The rotor of a 1.8° stepper, which makes four steps a tooth pitch, is built from two toothed cores 13 mm long, each a stack of identical sheets that carry alternating flux. A core turns with a 0.075 mm gap in a 35 mm bore facing teeth 0.9 mm wide, is pressed on a knurled shaft seat of 8.58 mm, and has a flat ring magnet of 30 mm against one face; over the last 1 mm of one core the shaft is undercut and gives no grip. The rotor delivers up to 1.2 N m, and 20,000 rotors are built a year.

Alternating flux calls for thin insulated sheets, and about a million a year call for a progressive die. M400-50A strip of 0.5 mm gives 26 sheets a core, 52 a rotor.

Four steps of 1.8° make a 7.2° pitch, so there are 50 teeth, 0.9 mm wide at the tip like those they face and 1.1 mm deep once ground. The finished outside is 34.85 mm, ground after pressing to hold the gap. A sheet punched at that size would leave nothing to grind: 0.05 mm off each side would open the gap to 0.125 mm. The sheet is therefore punched at 35.05 mm, which leaves 0.1 mm a side. Its teeth are 1.2 mm deep, with the flanks carried on outward to tips of 0.85 mm, so that the ground tips are 0.9 mm wide. The bore is 8.5 mm and grips the seat by 0.08 mm.

Two sheets lie over the undercut and must be carried by their neighbours. Five half-sheared dimples on R11 do that: pegs of 2.02 mm press into 2 mm pits. Two sheets' share is 1.2 × 2 / 52 = 0.046 N m, about 4 N over five pegs. The dimples also keep the teeth in line, and the pit side lies flat on the magnet.

The model, in FreeCAD:

```python
"""Rotor sheet. Half-sheared dimples, pressed peg into pit, lock each sheet to the next and keep their teeth in line.."""

from math import cos, degrees, radians, sin

import FreeCAD as App
import Part
from FreeCAD import Vector

SHEET_T = 0.5
BORE_D = 35
TOOTH_W = 0.85  # as punched; 0.9 once the tips are ground
TOOTH_ROOT_GAP = 0.6
AIR_GAP = 0.075
ROTOR_TEETH = 50
GRIND_STOCK = 0.1  # on each side
ROTOR_TOOTH_H = 1.1 + GRIND_STOCK
ROTOR_D = BORE_D - 2 * AIR_GAP  # ground to js6, within 0.01 of run-out to the journals
PUNCHED_D = ROTOR_D + 2 * GRIND_STOCK
CORE_BORE = 8.5
DIMPLES, DIMPLE_D, DIMPLE_H, DIMPLE_R = 5, 2, 0.25, 11
DIMPLE_GRIP = 0.02  # each peg is so much wider than the pit of the next sheet


def polar(radius, angle, z=0):
    return Vector(radius * cos(radians(angle)), radius * sin(radians(angle)), z)


def tooth_gap(radius, angle, pitch, depth):
    """The gap between two teeth, about its middle angle; a negative depth goes toward the axis."""
    mouth = pitch / 2 - degrees(TOOTH_W / 2 / radius)
    root = degrees(TOOTH_ROOT_GAP / 2 / (radius + depth))
    return [polar(radius, angle - mouth), polar(radius + depth, angle - root), polar(radius + depth, angle + root), polar(radius, angle + mouth)]


def rotor_teeth(diameter):
    pitch = 360 / ROTOR_TEETH
    return [p for k in range(ROTOR_TEETH) for p in tooth_gap(diameter / 2, (k + 0.5) * pitch, pitch, -ROTOR_TOOTH_H)]


outline = rotor_teeth(PUNCHED_D)
sheet = Part.Face(Part.makePolygon(outline + outline[:1])).extrude(Vector(0, 0, SHEET_T))
sheet = sheet.cut(Part.makeCylinder(CORE_BORE / 2, SHEET_T))

angles = [k * 360 / DIMPLES for k in range(DIMPLES)]
pegs = [Part.makeCylinder((DIMPLE_D + DIMPLE_GRIP) / 2, SHEET_T, polar(DIMPLE_R, a, DIMPLE_H)) for a in angles]
pits = [Part.makeCylinder(DIMPLE_D / 2, DIMPLE_H, polar(DIMPLE_R, a)) for a in angles]
sheet = sheet.multiFuse(pegs).removeSplitter().cut(pits)

result = sheet
Part.show(result)
```
